The two runways of a bench-top overhead crane are 40 mm high and must stay parallel, with 500 mm between their inner faces, because linear guide rails lie on both. This part joins them at each end, 40 a year: two M5 screws come through each runway, 10 mm above and below its middle, with 11 mm of thread to spare, and a trolley driven against a hand can push a runway sideways with 60 N. On one of the two, a light ladder and its brace hang from the outer face by M3 screws, 257 and 360 mm from the rear runway and 10 mm below the middle.

Its length sets the distance between the guide rails, so a square, accurate saw cut is the main demand. I take stock 20 x 40 T-slot profile in 6063-T6, 500 mm long and set upright, which makes it as high as the runways.

The profile's two cores lie 20 mm apart, just where the screws arrive. Their 4.2 mm bores are the tapping size for M5, so each end needs only a tap, 14 mm deep, for the 11 mm of screw. Two screws one above the other also keep the beam from turning. The 60 N push comes in at the guide rail, about 25 mm above the middle. If one beam takes it alone, that is 30 N a screw, and the lever adds 60 x 25 / 20 = 75 N to the upper one: 105 N, where an M5 in 11 mm of aluminium thread holds some thousands.

The outer face has a slot 10 mm above and one 10 mm below the middle. The lower one takes nuts for ladder and brace at any place, so the beam needs no cross holes, and both ends of the crane use the same piece.

The model, in build123d:

```python
"""End beam. z runs along it from the rear runway's inner face, and x points up from its middle."""

import math
from collections import namedtuple
from build123d import *

PX, NX, PY, NY, UP, DOWN = (Vector(v) for v in ((1, 0, 0), (-1, 0, 0), (0, 1, 0), (0, -1, 0), (0, 0, 1), (0, 0, -1)))
STANDING = (Align.CENTER, Align.CENTER, Align.MIN)
SIDES = (-1, 1)
Series = namedtuple("Series", "cell slot lip cavity depth web bore corner screw")
S20 = Series(20, 6.2, 1.8, 11, 6.1, 1.8, 4.2, 1.5, 5)  # T-slot profile, slot 6
S30 = Series(30, 8.2, 2.2, 16.5, 9, 2.4, 6.8, 2, 8)  # T-slot profile, slot 8
JOINT_THREAD = {S20: 14, S30: 22}
PITCH = {1.6: 0.35, 3: 0.5, 4: 0.7, 5: 0.8, 6: 1, 8: 1.25}
TAP_DRILL = {3: 2.5, 4: 3.3, 5: 4.2, 6: 5, 8: 6.8}
SUNK_HEAD = 6.72  # ISO 10642 M3
SPAN = 520
BEAM_L = SPAN - S20.cell
Bore = namedtuple("Bore", "kind at along d depth")  # kind: plain, pointed, flat, sunk, reamed, tapped (through) or blind (tapped)


def core_threads(s, cells, length, ends=(0, 1)):
    return [Bore("tapped", ((k - (cells - 1) / 2) * s.cell, 0, end * length), DOWN if end else UP, s.screw, JOINT_THREAD[s]) for k in range(cells) for end in ends]


def pilot_depth(bore):
    return bore.depth + 3 * PITCH[bore.d]


def drill(bores):
    """Cuts the holes into the piece that is being built."""
    alike = {}
    for b in bores:
        alike.setdefault(b._replace(at=None, along=None), []).append(Plane(b.at, z_dir=b.along))
    for b, mouths in alike.items():
        with Locations(*mouths):
            Cylinder(b.d / 2, b.depth, align=STANDING, mode=Mode.SUBTRACT)
            if b.kind == "blind":
                Cylinder(TAP_DRILL[b.d] / 2, pilot_depth(b), align=STANDING, mode=Mode.SUBTRACT)
            if b.kind == "pointed":
                with Locations((0, 0, b.depth)):
                    Cone(b.d / 2, 0, 0.3 * b.d, align=STANDING, mode=Mode.SUBTRACT)
            if b.kind == "sunk":
                Cone(SUNK_HEAD / 2, b.d / 2, (SUNK_HEAD - b.d) / 2, align=STANDING, mode=Mode.SUBTRACT)


def mirrored(half):
    """A closed outline from its right half."""
    return [*half, *[(-u, v) for u, v in reversed(half) if u]]


def outline(points):
    turn = sum(a[0] * b[1] - a[1] * b[0] for a, b in zip(points, [*points[1:], points[0]]))
    with BuildSketch() as face:
        Polygon(*(points if turn > 0 else points[::-1]), align=None)
    return face.sketch


def slotted(s, cells=1):
    """The section of a T-slot profile of one or two cells."""
    half, web = s.cell / 2, s.web / math.sqrt(2)
    core = half - s.depth
    slot = outline(mirrored([(core - web, core), (s.cavity / 2, s.cavity / 2 + web), (s.cavity / 2, half - s.lip), (s.slot / 2, half - s.lip), (s.slot / 2, half)]))
    quarter = [(s.depth, core - web), (half - s.cavity / 2 - web, s.cavity / 2), (half - s.cavity / 2 - web, half - s.lip)]
    void = outline(mirrored([*[(u, -v) for u, v in reversed(quarter)], *quarter]))
    with BuildSketch() as section:
        RectangleRounded(cells * s.cell, s.cell, s.corner)
        for side in SIDES:
            with Locations((side * (cells - 1) * half, 0)):
                Circle(s.bore / 2, mode=Mode.SUBTRACT)
                for angle in (0, 180, -90 * side):
                    add(slot, rotation=angle, mode=Mode.SUBTRACT)
        if cells == 2:
            add(void, mode=Mode.SUBTRACT)
    return section.sketch


END_BEAM_HOLES = core_threads(S20, 2, BEAM_L)

with BuildPart() as beam:
    extrude(slotted(S20, 2), BEAM_L)
    drill(END_BEAM_HOLES)

result = beam.part
```
